Needed: the lid of a folding quadcopter's body, which also completes its hinges. Positions are in mm from ground level under the body's middle, y toward the nose.

- The lower body offers screw posts at (±18.1, -26.5) and (±14.5, -57), tops at about z = 31, and at (±8, 40.5), top at z = 29.4.
- Front arms have 4.1 holes at (±19.5, 40.3), open upward at z = 29.3. Each needs a pivot that takes 1.6 N sideways in flight, and about 17 N while a push of 3 N at the rotor, 36 mm out, folds the arm against its spring.
- Rear journals, 6.6 across at z = 24.5, lie in seats open upward. Open rear arms, top at z = 29.3, need a stop near (±26.6, -49.3) for 3.5 N.
- Four leaf springs, 1.6 thick, bear on the arms from above. Their screws are at (±12.9, 25.8) and (±9, -40.9).
- The battery's top is at z = 28.1 and must not rattle.
- Plugs on a circuit board, at y = ±20, must stay within reach.
- A camera tilts by 60° about an axis at y = 52.3, z = 13.5. Its trunnions, 4.4 across and ending at x = ±16.9, lie in seats open upward. A 2.6 slot in its drum, top at z = 21.5, needs a stop pin.
- A deck 1.1 thick is glued on top, with 1.5 pegs at (±18.4, -35) and (±5, -56). A canopy above takes screws from below at (±4.6, -33) and (±8, 40.5).
- Tail windows stand at (±6.7, -62.6), with 3 mm lamps behind them at z = 30.6. A barometer's foam pad, 5 square, is at (-8.5, 4), top at z = 33.2.
- Yearly number: 100,000.

The lid has to close seats, form pivots and hold springs, all from its underside. One ABS injection moulding does this, with walls of about 1.1 mm except at the hinge caps, the pivots' straps and the camera's tongues.

Each front pivot is a pin 4 mm across and 2.6 mm long with a 0.3 mm lead-in. A strap ties it to the nose screw 11.5 mm away, so the sideways load does not rest on the thin roof alone. A 1.5 mm hole from above cores the pin. Folding loads it most: 17 N at half its length puts 22 N·mm on its root, or about 4 MPa, where ABS yields near 40 MPa. With the roof under it the strap is 2.6 mm thick as drawn, and would sink. Before the mould is cut, it must be cored from above down to the roof, leaving ribs 1 mm thick along its edges.

Tongues reach down into the rear seats and close them over the journals. Roof-shaped caps cover these hinges, and a 1.8 mm pad under each stops the open arm. As drawn, the caps are too thick to mould well: up to 2.7 mm over their pockets and about 5 mm over the tongues, where the ABS would sink and cool slowly. Before the mould is cut, caps and tongues must be cored from below to walls of about 1.1 mm, with a rib left to carry each pad. The tongues over the camera's trunnions, still solid in the model at 2.5 by 4.4 mm, need a groove down their outer sides that leaves walls of about 1.1 mm.

Every spring gets a screw post and a cross rib as its fulcrum, 9.5 mm from the tooth, with cheeks that keep it straight. A middle rib ends 0.2 mm above the battery. Alone, that would limit its play but still let it rattle, so the battery's designer is asked for a strip of soft foam along the middle of its top, 0.5 mm thick and 5 mm wide, from y = -62 to -52. The rib presses the strip to 0.2 mm, which keeps the battery down, while the plug at its nose holds the other end. A thin smooth film, counted in the 0.5 mm, covers the foam and is stuck down over its front end, because that end slides under the lid's tail each time the battery goes in. Two hatches in the roof leave the plugs within reach.

The model, in CadQuery:

```python
"""Upper body."""

import math
import cadquery as cq

WALL = 1.1
DRAFT = 1.0
RIB_DRAFT = 0.6
RIB = 1.0
GAP = 0.1  # between mouldings that meet at a seam
PILOT_D = 1.1
CLEAR_D = 1.6
WELL_D = 2.9
POST_D = 3.2
BOSS_D = 4.9
ARM_Z = 24.5  # seam of the arms
LID_Z = 29.4  # seam of the body over the arms
RIM_Z = 31.9  # seam of the body along waist and hips
TAIL_Z = 28.3  # seam of the body across the tail
NOSE_Z = 26.6  # lower edge of the canopy round the nose
NOSE_ROOF_Z = NOSE_Z - GAP - WALL  # ceiling of the camera bay
NOTCH_Y = 8.5  # where the canopy's skirt ends
CAP_Y = -39.5  # where the rear hinge caps begin
TAIL_X = 16.5
CROWN_Z, CROWN_R, CROWN_Y, CROWN_FALL = 36.1, 140, -41, 1.1  # the deck is a barrel that falls toward the nose and ends in a dome
DECK_T = 1.1
DECK_PROUD = 0.2
LID_OUTLINE = [(17.3, NOTCH_Y, 0), (17.9, -13.2, 5), (23.5, -27, 16), (19.7, -61, 8), (0, -63.6, 92)]
DECK_OUTLINE = [(0, -63, 91), (19.1, -60.4, 7.4), (22.85, -27.8, 15.5), (16.3, -10.2, 0.3), (14.1, -27.2, 0.4), (16.6, -31.8, 3),
                (13.9, -54, 4), (8.6, -55.6, 2), (4.3, -48.2, 1.2)]
DECK_HOLES = [(18.1, -26.5), (14.5, -57)]
DECK_PEGS = [(18.4, -35), (5, -56)]
PEG_D = 1.5
SCREW_SINK = 3.7  # from the deck's face down to the posts of the lower body
CAP_OUTLINE = [(18.6, CAP_Y - GAP, 0), (22.2, CAP_Y - GAP, 0), (28.8, -42.2, 1.5), (28.3, -49.4, 2.5), (21.6, -56.2, 1), (20.2, -58.4, 1.2), (17.6, -57, 0)]
CAP_POCKET = [(20, -41.2, 0.5), (23, -41.5, 0.5), (27, -43.3, 0.5), (26.8, -47.2, 0.5), (23.5, -46.6, 0.5), (20, -43, 0.5)]
CAP_RIDGE = [(17, -44.5, 34.9), (30, -46.5, 32.2)]
CAP_EAVES = [(21, -39, 32), (20, -59, 31)]
CAP_STOP = (26.6, -49.3)  # pad that the open rear arm lies against
LUG_OUTLINE = [(16.9, 3, 0), (17.8, -0.4, 4), (20.4, -3.4, 1.5), (20.4, -6.8, 1.5), (18.1, -9.5, 4), (17.2, -13, 0)]
HOOD_X, HOOD_Y = 15.8, 30  # roof over the flight board
VAULT_X, VAULT_Y = 12.8, (-44, 22)
HATCHES = [(11.4, -26, 0), (11, 8, 27.5)]  # its openings: half width, from, to
PLATE_OUTLINE = [(15.8, 9.6, 0), (22.2, 17.4, 1), (21.7, 41, 8), (20.1, 47, 1)]  # over the front arms
STRAP_OUTLINE, STRAP_Z = [(8, 39, 0), (21, 36.6, 2), (21, 43.8, 2), (8, 42, 0)], 32  # on it, from a nose screw to a pivot
WINDOW_X, WINDOW_W, WINDOW_H, WINDOW_Y, WINDOW_TURN = 6.7, 6.2, 3.8, -62.6, 6.5
LAMP_Y = -55.2
LAMP_Z = 30.6
LAMP_D = 3
CANOPY_SCREW, CANOPY_SINK = (4.6, -33), 2.2
FRONT_SCREW, FRONT_SCREW_TOP = (8, 40.5), 32.7  # through both body halves into the canopy
ARM_H = 9.6
REAR_ROTOR, REAR_SWEEP = (55.6, -52.8), -12.5
FRONT_PIVOT = (19.5, 40.3)
REAR_LENGTH, REAR_SKEW = 30.5, 50.5  # rotor to the hinge axis along the arm; angle between the two
ROOT_FACE = -3.2
CORD = 1.0  # the camera's friction rings, NBR
SQUEEZE = 0.2
PLAY = 0.1  # along an axis
RUN = 0.2  # on the diameter of a moulded bearing
SNUG = 0.1  # on the diameter of an arm's bearing, which a spring keeps to one side
LEAD_IN = 0.3
PIVOT_D, PIVOT_L, PIVOT_CORE_D = 4, 2.6, 1.5  # a front arm turns on a pin of the upper body and on a stub of its own
LOBE_R, LOBE_H = 6.5, 2  # its detent cam
JOURNAL_D = 6.6
JOURNAL_L = 4.4
CAM_D, CAM_L = 7.8, 2.1  # ends a rear journal: its flange, inner bearing and detent cam
SPRING_T, SPRING_TIP_W, SPRING_W = 1.6, 4, 7.5
SPRING_NOSE, SPRING_NECK, SPRING_FULCRUM, SPRING_SCREW = -1.9, 3.5, 9.5, 14.5
SPRING_BOSS_H = 2.4
CAM_GAP = 0.15
CAMERA_AT = (0, 52.3, 13.5)
DRUM_R, DRUM_X = 8, 14.3
TRUNNION_L, TRUNNION_RING = 2.6, 3
BAY_X = 14.5
TILT_PIN_D = 2.2
TILT_RIB_L = 5.5
BOARD_T = 0.8
PAD_W, PAD_T, PAD_R = 5, 3, 0.8
BOARD_TOP = LID_Z + BOARD_T
HOLD_DOWN_Y = (-62, -27)  # a foam strip on the battery fills the 0.2 mm under this rib
BAROMETER = (-8.5, 4)


def tan(angle):
    return math.tan(math.radians(angle))


def whole(half):
    """An outline from its right half."""
    return [*half, *((-x, y, r) for x, y, r in reversed(half) if x)]


def rect(x0, x1, y0, y1, r=0):
    return [(x0, y0, r), (x1, y0, r), (x1, y1, r), (x0, y1, r)]


def pair(*shapes):
    """Features of the right side with their twins on the left."""
    return [twin for shape in shapes for twin in (shape, shape.mirror("YZ"))]


def outline(corners, z=0, inset=0):
    """A level wire through corners (x, y, radius), moved inward by inset."""
    points = [cq.Vector(x, y, z) for x, y, _ in corners]
    hand = math.copysign(1, sum(a.cross(b).z for a, b in zip(points, points[1:] + points[:1])))
    turns = []
    for k, point in enumerate(points):
        come, go = (point - points[k - 1]).normalized(), (points[(k + 1) % len(points)] - point).normalized()
        bend = math.atan2(come.cross(go).z, come.dot(go))
        inward = cq.Vector(-come.y - go.y, come.x + go.x, 0).normalized() * hand
        point = point + inward * (inset / math.cos(bend / 2))
        convex = math.copysign(1, bend * hand)
        r = max(corners[k][2] - inset * convex, 0.2) if corners[k][2] else 0
        reach = r * abs(math.tan(bend / 2))
        turns.append((point - come * reach, point + inward * (convex * r * (1 / math.cos(bend / 2) - 1)), point + go * reach, r))
    edges = []
    for k, (start, middle, end, r) in enumerate(turns):
        if r:
            edges.append(cq.Edge.makeThreePointArc(start, middle, end))
        edges.append(cq.Edge.makeLine(end, turns[(k + 1) % len(turns)][0]))
    return cq.Wire.assembleEdges(edges)


def prism(corners, z0, z1, draft=0, inset=0):
    """The outline at z0, drawn in by the draft on its way to z1."""
    if not draft:
        return cq.Solid.extrudeLinear(outline(corners, z0, inset), [], cq.Vector(0, 0, z1 - z0))
    return cq.Solid.makeLoft([outline(corners, z0, inset), outline(corners, z1, inset + abs(z1 - z0) * tan(draft))], True)


def brick(x0, x1, y0, y1, z0, z1):
    return prism(rect(x0, x1, y0, y1), z0, z1)


def post(at, d, z0, z1, draft=0):
    """A round post or hole, d across at z0 and drawn in by the draft on its way to z1."""
    plane, high = cq.Plane((at[0], at[1], z0), (1, 0, 0), (0, 0, z1 - z0)), abs(z1 - z0)
    shape = cq.Solid.makeCone(d / 2, d / 2 - high * tan(draft), high) if draft else cq.Solid.makeCylinder(d / 2, high)
    return shape.moved(plane.location)


def along_x(corners, x0, x1):
    """An outline (y, z, radius) drawn out along x."""
    return prism(corners, x0, x1).moved(cq.Plane.named("YZ").location)


def along_y(corners, y0, y1):
    """An outline (x, z, radius) drawn out along y."""
    return prism(corners, -y0, -y1).moved(cq.Plane.named("XZ").location)


def seat_d(ring):
    """The bore that squeezes a friction ring of that size."""
    return ring + 2 * CORD * (1 - SQUEEZE)


def u_slot(d, x0, x1, high):
    """A seat about X for a journal that is laid in from above."""
    wide = d / 2 + high * tan(RIB_DRAFT)
    return (
        cq.Workplane("YZ", origin=(x0, 0, 0))
        .moveTo(-d / 2, 0)
        .threePointArc((0, -d / 2), (d / 2, 0))
        .lineTo(wide, high)
        .lineTo(-wide, high)
        .close()
        .extrude(x1 - x0)
        .val()
    )


def keeper(d, x0, x1, high):
    """The tongue that comes down into such a seat and closes it."""
    tongue = prism(rect(x0, x1, -d / 2 + GAP, d / 2 - GAP), high, d / 3, RIB_DRAFT)
    journal = cq.Workplane("YZ", origin=(x0 - 1, 0, 0)).circle(d / 2).extrude(x1 - x0 + 2)
    return tongue.cut(journal.val())


REAR_AXIS = cq.Location((-REAR_LENGTH, 0, 0), (0, 0, 1), REAR_SKEW)  # in the arm: x along the hinge
REAR_HINGE = cq.Location((*REAR_ROTOR, ARM_Z), (0, 0, 1), REAR_SWEEP) * REAR_AXIS
BLOCK_FACE = ROOT_FACE - 2 * PLAY
JOURNAL_END = BLOCK_FACE - JOURNAL_L - PLAY
CAM_END = JOURNAL_END - CAM_L


def spring_place(front):
    """The tooth lies across the top of the arm's cam, and the leaf points away from the way that the cam turns to fold."""
    if front:
        (x, y, z), turn = (FRONT_PIVOT[0] - LOBE_R - GAP, FRONT_PIVOT[1], ARM_Z + LOBE_H), -90
    else:
        (x, y, z), turn = (REAR_HINGE * cq.Location((CAM_END, 0, CAM_D / 2))).toTuple()[0], REAR_SWEEP + REAR_SKEW + 90
    return cq.Location((x, y, z + CAM_GAP), (0, 0, 1), turn)


def spring_plan():
    end = SPRING_SCREW + BOSS_D / 2 + GAP
    half = [(SPRING_NOSE, SPRING_TIP_W / 2, 0.3), (SPRING_NECK, SPRING_TIP_W / 2, 3), (SPRING_FULCRUM - 0.5, SPRING_W / 2, 1), (SPRING_FULCRUM + 2, SPRING_W / 2, 1), (end, 2.4, 1.2)]
    return [*half, *((x, -y, r) for x, y, r in reversed(half))]


def spring_room(front, high):
    """What a body half leaves free for a detent spring and its lift."""
    return prism(spring_plan(), -0.25, high, inset=-0.25).moved(spring_place(front))


def crown(below=0):
    """All that lies under the deck's face, or under a face so much lower."""
    r = CROWN_R - below
    return (
        cq.Workplane("YZ")
        .moveTo(-r, 0)
        .threePointArc((-r * math.sqrt(0.5), -r * math.sqrt(0.5)), (0, -r))
        .lineTo(120, -r)
        .lineTo(120, 0)
        .close()
        .revolve(360, (0, 0), (1, 0))
        .rotate((0, 0, 0), (1, 0, 0), -CROWN_FALL)
        .translate((0, CROWN_Y, CROWN_Z - CROWN_R))
        .val()
    )


def crown_z(x, y):
    """Height of the deck's face, on the barrel or on the dome behind it."""
    fall, y = math.radians(CROWN_FALL), y - CROWN_Y
    high = (math.sqrt(CROWN_R**2 - x**2) - y * math.sin(fall)) / math.cos(fall)
    if y * math.cos(fall) < high * math.sin(fall):
        high = math.sqrt(CROWN_R**2 - x**2 - y**2)
    return round(CROWN_Z - CROWN_R + high, 1)


def window_place(side):
    return cq.Location((side * WINDOW_X, WINDOW_Y, TAIL_Z), (0, 0, 1), side * WINDOW_TURN)


def window_pane(grow, y0, y1):
    half, top = WINDOW_W / 2 + grow, WINDOW_H + grow
    return along_y([(-half, -10 * grow, 0), (half, -10 * grow, 0), (half - 0.4, top, 0.9), (0.4 - half, top, 0.9)], y0, y1)


def window_notches():
    return [window_pane(0.05, -1, 1.6).moved(window_place(side)) for side in (1, -1)]


def hinge_cap():
    """The roof over a rear hinge: two slopes that meet in a ridge."""
    cap = cq.Workplane(prism(CAP_OUTLINE, LID_Z, CROWN_Z, 3))
    start = cq.Vector(CAP_RIDGE[0])
    ridge = cq.Vector(CAP_RIDGE[1]) - start
    for eave in CAP_EAVES:
        normal = ridge.cross(cq.Vector(eave) - start)
        slope = cq.Plane(eave, ridge, normal * math.copysign(1, normal.z))
        cap = cap.cut(cq.Workplane(slope).rect(100, 100).extrude(50))
    return (
        cap.edges()
        .filter(lambda edge: min(v.Z for v in edge.Vertices()) > LID_Z + 0.1 and edge.Center().x > 19)
        .fillet(0.5)
        .val()
    )


def cap_pocket():
    return prism(CAP_POCKET, LID_Z - 1, LID_Z + 1.4, 3)


def lid_form(inset=0):
    """The upper body from the tail to the hood, or the room inside it."""
    rear = prism(whole(LID_OUTLINE), TAIL_Z - 2 * inset, 38, DRAFT, inset)
    hood = prism(rect(-HOOD_X, HOOD_X, NOTCH_Y - 4, HOOD_Y), LID_Z - 2 * inset, 38, DRAFT, inset)
    return rear.fuse(hood).intersect(crown(DECK_T + inset if inset else DECK_PROUD)).clean()


def lid_vault():
    """Between the deck's legs the roof is cored out to one wall."""
    return prism(rect(-VAULT_X, VAULT_X, *VAULT_Y, 1), LID_Z + 2, 38).intersect(crown(DECK_PROUD + WALL))


def lid_seam():
    """What the lower body fills below the upper body's skirt."""
    return [brick(-30, 30, CAP_Y - GAP, NOTCH_Y, 20, RIM_Z), brick(-30, 30, -59.5 - GAP, 0, 20, LID_Z), *pair(brick(TAIL_X - GAP, 30, -70, -50, 20, LID_Z))]


def upper_body_wells():
    """Holes that enter from above."""
    return [*(prism(rect(-half, half, *ends, 1.5), RIM_Z - 0.5, 40) for half, *ends in HATCHES),
            *pair(*(post(at, WELL_D, crown_z(*at) - SCREW_SINK + 0.9, 40) for at in DECK_HOLES),
                  *(post(at, CLEAR_D, crown_z(*at) - SCREW_SINK, 40) for at in DECK_HOLES),
                  *(post(at, PEG_D + RUN, crown_z(*at) - 3, 40) for at in DECK_PEGS),
                  post(CANOPY_SCREW, CLEAR_D, crown_z(*CANOPY_SCREW) - CANOPY_SINK, 40), post(FRONT_SCREW, CLEAR_D, LID_Z, 40, -RIB_DRAFT),
                  post(FRONT_PIVOT, PIVOT_CORE_D, STRAP_Z, LID_Z - PIVOT_L + WALL, RIB_DRAFT))]


def spring_post(front, d, draft=0):
    x, y, z = (spring_place(front) * cq.Location((SPRING_SCREW, 0, SPRING_BOSS_H))).toTuple()[0]
    return post((x, y), d, z, 40, draft)


def spring_seat(front):
    """The fulcrum with two cheeks and the screw post of a detent spring, up into the roof."""
    at, half = spring_place(front), SPRING_W / 2 + GAP / 2
    top = (LID_Z + WALL / 2 if front else 38) - at.toTuple()[0][2]
    fulcrum = prism(rect(SPRING_FULCRUM, SPRING_FULCRUM + WALL, -half - RIB, half + RIB), 0.6, top, -RIB_DRAFT)
    seat = [fulcrum.cut(brick(0, 20, -half, half, 0, SPRING_T)).moved(at), spring_post(front, POST_D, -RIB_DRAFT)]
    return [feature.intersect(crown(DECK_PROUD + WALL / 2)) for feature in seat]


def make_upper_body():
    under = crown(DECK_PROUD + WALL / 2)
    roof_z, riser_y, brow_y = NOSE_ROOF_Z, PLATE_OUTLINE[-1][1] - WALL, 59.6
    body = lid_form()
    body = body.fuse(prism(whole(PLATE_OUTLINE), LID_Z, LID_Z + WALL),
                     *pair(post(FRONT_SCREW, POST_D + 0.6, LID_Z + WALL, FRONT_SCREW_TOP, DRAFT))).clean()
    # pivot pins of the front arms on their straps
    pin = cq.Workplane("XY", origin=(*FRONT_PIVOT, LID_Z)).circle(PIVOT_D / 2).extrude(-PIVOT_L).faces("<Z").chamfer(LEAD_IN)
    body = body.fuse(*pair(prism(STRAP_OUTLINE, LID_Z + WALL, STRAP_Z, 3), pin.val())).clean()
    body = body.cut(lid_form(WALL), lid_vault(), *lid_seam()).clean()
    body = body.fuse(*pair(hinge_cap(), prism(CAP_OUTLINE, LID_Z, CROWN_Z, -DRAFT).intersect(lid_form()),
                           prism(LUG_OUTLINE, RIM_Z, RIM_Z + 1.3, 12))).clean()
    body = body.cut(*pair(cap_pocket())).clean()
    # riser, roof and brow of the camera bay
    body = body.fuse(
        along_x([(riser_y, roof_z, 0), (riser_y + WALL + 0.15, roof_z, 0), (riser_y + WALL, LID_Z + 0.5, 0), (riser_y - 0.15, LID_Z + 0.5, 0)], 0.4 - BAY_X, BAY_X - 0.4),
        prism(whole([(BAY_X - 0.4, riser_y, 0), (BAY_X - 0.4, brow_y - 1.4, 2), (0, brow_y + 0.9, 60)]), roof_z, roof_z + WALL)).clean()
    brow = prism(whole([(BAY_X - 0.4, brow_y - 2.4, 0), (BAY_X - 0.4, brow_y - 1.4, 0), (0, brow_y + 0.6, 60)]), roof_z, roof_z - 2)
    body = body.fuse(brow.cut(prism(whole([(BAY_X, 50, 0), (BAY_X, brow_y - 2.45, 0), (0, brow_y - 0.4, 60)]), 20, 30))).clean()
    # the camera's stop pin on its rib, and tongues that close the seats of the camera and the rear arms
    drum_top, pin = CAMERA_AT[2] + DRUM_R, TILT_PIN_D / 2 + 0.05
    body = body.fuse(
        post(CAMERA_AT, TILT_PIN_D, drum_top - 1, drum_top + 1),
        prism(rect(-pin, pin, CAMERA_AT[1] - TILT_RIB_L / 2, CAMERA_AT[1] + TILT_RIB_L / 2, 1), drum_top + 0.3, roof_z, -DRAFT)).clean()
    seat = seat_d(TRUNNION_RING)
    body = body.fuse(*pair(
        keeper(seat, BAY_X + 0.15, DRUM_X + TRUNNION_L + 0.25, roof_z - CAMERA_AT[2]).moved(cq.Location(CAMERA_AT)),
        brick(BAY_X - 1, DRUM_X + TRUNNION_L + 0.25, CAMERA_AT[1] - seat / 2, CAMERA_AT[1] + seat / 2, roof_z, roof_z + WALL),
        keeper(JOURNAL_D + SNUG, JOURNAL_END + 2 * PLAY, BLOCK_FACE, LID_Z - ARM_Z).moved(REAR_HINGE),
        prism(rect(JOURNAL_END + 2 * PLAY, BLOCK_FACE, -JOURNAL_D / 2, JOURNAL_D / 2), LID_Z - ARM_Z, 12, -DRAFT)
        .moved(REAR_HINGE).intersect(lid_form(WALL / 2)))).clean()
    # stops of the rear arms, and room and seats for the detent springs
    body = body.fuse(*pair(post(CAP_STOP, 1.8, ARM_Z + ARM_H / 2, LID_Z + 0.3))).clean()
    body = body.cut(*pair(spring_room(False, SPRING_T + 1.1))).clean()
    body = body.fuse(*pair(*spring_seat(front=True), *spring_seat(front=False))).clean()
    # screw bosses, lamp holders and the rib that holds the battery down
    bosses = [*(post(at, BOSS_D - 0.1, crown_z(*at) - SCREW_SINK, 38, -DRAFT) for at in DECK_HOLES),
              post(CANOPY_SCREW, POST_D + 0.4, crown_z(*CANOPY_SCREW) - CANOPY_SINK, 38),
              prism(rect(WINDOW_X - 2.5, WINDOW_X + 2.5, LAMP_Y - 2.4, LAMP_Y - 1.1), LAMP_Z - 0.9, 38, -DRAFT)]
    body = body.fuse(*pair(*(boss.intersect(under) for boss in bosses))).clean()
    body = body.fuse(prism(rect(-RIB / 2, RIB / 2, *HOLD_DOWN_Y), TAIL_Z, 38, -RIB_DRAFT).intersect(under)).clean()
    pad = prism(rect(-PAD_W / 2, PAD_W / 2, -PAD_W / 2, PAD_W / 2, PAD_R), BOARD_TOP + PAD_T, 38, -DRAFT)
    body = body.fuse(pad.moved(cq.Location((*BAROMETER, 0))).intersect(under)).clean()  # seat of the barometer's pad
    lamp = cq.Location((WINDOW_X, LAMP_Y, LAMP_Z)) * cq.Location((0, 0, 0), (1, 0, 0), 180) * cq.Location((0, 0, 0), (0, 0, 1), 90)
    body = body.cut(*pair(u_slot(LAMP_D + 0.06, 0, 3, 2).moved(lamp))).clean()
    body = body.cut(prism(whole(DECK_OUTLINE), 30, 40, inset=-0.05).cut(crown(DECK_T))).clean()
    body = body.cut(*window_notches(), *upper_body_wells(), *pair(spring_post(True, PILOT_D), spring_post(False, PILOT_D))).clean()
    return cq.Workplane(body)


result = make_upper_body()
```
